A camera mast stands on the roof of a small classroom robot. This piece is its lowest level: it sits on two posts and carries the servo that turns the camera.

From the piece's centre, with y across the robot:
- two M3 roof posts below, at y ±24.25 mm, 19 mm tall;
- two M2 servo posts above, at y ±14 mm, 10 mm tall;
- servo case of 22.5 mm along y by 12 mm, centred, reaching 15.9 mm below the tops of its posts.

The servo can stall at 0.16 N m about the vertical. The mast weighs about 60 g. It is used indoors, and 2,000 are required each year.

The servo reaches 15.9 mm down but its posts are only 10 mm tall, so the base needs an opening. I make it 23 x 12.5 mm, which leaves 0.25 mm all round.

All connections lie in one plane, so a flat plate is enough. Black acrylic, 2.5 mm thick, is laser-cut to its final shape with no bending or finishing. At stall, the servo's posts push sideways with 0.16 N m / 28 mm = 5.7 N each, and the roof posts with 3.3 N, which is little for the plate.

The outline is 23 x 60 mm. That puts 5.75 mm between each roof-post centre and the end, so a 5.6 mm screw head sits fully on the plate. Beside the opening, 5.25 mm of acrylic remains on each side. The thinnest places are the 1.4 mm bridges between the opening and the servo-post holes. There are also four spare 3 mm holes.

The part in FreeCAD (millimetres):

```python
"""Mast base."""

import FreeCAD as App
import Part
from FreeCAD import Vector

CLEAR = {2: 2.2, 2.5: 2.7, 3: 3.2}  # clearance holes
SERVO_L = 22.5
SERVO_W = 12
LUG_HOLES = 28
SERVO_PLAY = 0.5
ACRYLIC_T = 2.5
CORNER_R = 1.5
MAST_POST_SPAN = 48.5
BASE_SIZE, BASE_SPARE = (23, 60), (8.3, 15)
SIDES = (1, -1)  # left, right


def mirrored(points):
    return [(x, side * y) for x, y in points for side in SIDES]


def centred_box(width, length):
    return Part.makeBox(width, length, ACRYLIC_T, Vector(-width / 2, -length / 2, 0))


def holes(points, radius):
    return [Part.makeCylinder(radius, ACRYLIC_T, Vector(x, y, 0)) for x, y in points]


base = centred_box(*BASE_SIZE)
corners = [e for e in base.Edges if abs(e.BoundBox.ZLength - ACRYLIC_T) < 0.01]
base = base.makeFillet(CORNER_R, corners)

cuts = [centred_box(SERVO_W + SERVO_PLAY, SERVO_L + SERVO_PLAY)]
cuts += holes(mirrored([(0, MAST_POST_SPAN / 2)]), CLEAR[3] / 2)
cuts += holes(mirrored([(0, LUG_HOLES / 2)]), CLEAR[2] / 2)
cuts += holes(mirrored([(-BASE_SPARE[0], BASE_SPARE[1]), BASE_SPARE]), 1.5)

result = base.cut(cuts)
Part.show(result)
```
